Design the first gear of a clockwork toy. It turns freely on the spring's arbor, and a click mounted on it lets the arbor be wound without turning it.

From the arbor's axis:
- Journal 4.45 mm, between two shoulders 0.9 mm apart.
- A steel pinion with 8 teeth of module 0.4, 20 degrees, 4.2 mm over its tips and shifted by +0.4 module, runs 12.8 mm away and must turn seven times as fast.
- The click's rivet has a 1.45 mm shank, at (5.2, 5.4).
- The click spring's peg, of 0.3 mm wire, stands at (1.1, 7.6) and pushes toward -y.

The fully wound spring gives 44 N mm, and the wheel makes only a few slow turns each time. It is oiled once, for life. 16,000 a year.

Seven to one on 8 teeth means 56. The pinion's positive shift reduces undercut, so the wheel takes the opposite shift, -0.4 module, and the centres stay at 12.8 mm. It measures 22.8 mm over its tips.

Brass C260 runs well against a steel pinion and blanks cleanly. One compound stroke cuts teeth and holes together, so the bore stays true to the teeth. At 0.8 mm the wheel has 0.1 mm of end play between its shoulders.

The load on a tooth is 44 / 11.2 = 3.9 N. Even if the root were no thicker than the tooth at its pitch line, 0.47 mm, that would bend it to only 113 MPa.

The bore is 4.5 mm. The rivet gets a 1.5 mm hole and the spring's peg one of 0.8 mm, placed so that the peg rests against its edge. Both leave over 2 mm of metal below the teeth.

CAD program (CadQuery, mm):

```python
"""Main wheel. It runs loose on the arbor, and carries the click."""

import math
import cadquery as cq

MODULE, PRESSURE_ANGLE, SHIFT, BACKLASH = 0.4, 20, 0.4, 0.04
MAIN_TEETH = 56
WHEEL_T = 0.8
WHEEL_ADDENDUM = 0.2
WHEEL_HOLE = 4.5
CLICK_PIVOT = cq.Vector(5.2, 5.4)
RIVET_HOLE = 1.5
CLICK_WIRE = 0.3
CLICK_COIL_R = 1.5
CLICK_WRAP = 440
CLICK_LEGS = (3.4, 3.9)
WIRE_BEND, ANCHOR_HOLE = 0.5, 0.8


def sin(angle):
    return math.sin(math.radians(angle))


def cos(angle):
    return math.cos(math.radians(angle))


def tan(angle):
    return math.tan(math.radians(angle))


def radial(radius, angle):
    return cq.Vector(radius * cos(angle), radius * sin(angle))


def gear_outline(teeth, shift, tip):
    """Involute teeth, with a tooth on +x."""
    pitch = MODULE * teeth / 2
    base, root = pitch * cos(PRESSURE_ANGLE), pitch + MODULE * (shift - 1.25)
    thick = MODULE * (math.pi / 2 + 2 * shift * tan(PRESSURE_ANGLE)) - BACKLASH

    def involute(radius):
        angle = math.acos(min(base / radius, 1))
        return math.tan(angle) - angle

    def half(radius):
        return math.degrees(thick / 2 / pitch + involute(pitch) - involute(radius))

    start = max(base, root)
    middle = (start + tip) / 2
    first = radial(root, -half(start))
    outline = cq.Workplane("XY").moveTo(first.x, first.y)
    for k in range(teeth):
        at = 360 * k / teeth
        if k > 0:
            outline = outline.polarLineTo(root, at - half(start))
        if root < start:
            outline = outline.polarLineTo(start, at - half(start))
        outline = (
            outline.threePointArc(radial(middle, at - half(middle)), radial(tip, at - half(tip)))
            .polarLineTo(tip, at + half(tip))
            .threePointArc(radial(middle, at + half(middle)), radial(start, at + half(start)))
        )
        if root < start:
            outline = outline.polarLineTo(root, at + half(start))
    return outline.close()


def wheel_outline(teeth):
    return gear_outline(teeth, -SHIFT, MODULE * teeth / 2 + WHEEL_ADDENDUM)


CLICK_ANCHOR = CLICK_PIVOT + radial(CLICK_COIL_R, CLICK_WRAP) + radial(CLICK_LEGS[1] + WIRE_BEND, CLICK_WRAP + 90)

result = (
    wheel_outline(MAIN_TEETH)
    .extrude(WHEEL_T)
    .faces(">Z")
    .workplane(origin=(0, 0, 0))
    .hole(WHEEL_HOLE)
    .pushPoints([CLICK_PIVOT])
    .hole(RIVET_HOLE)
    .pushPoints([CLICK_ANCHOR - radial(ANCHOR_HOLE / 2 - CLICK_WIRE / 2, CLICK_WRAP + 180)])
    .hole(ANCHOR_HOLE)
)
```
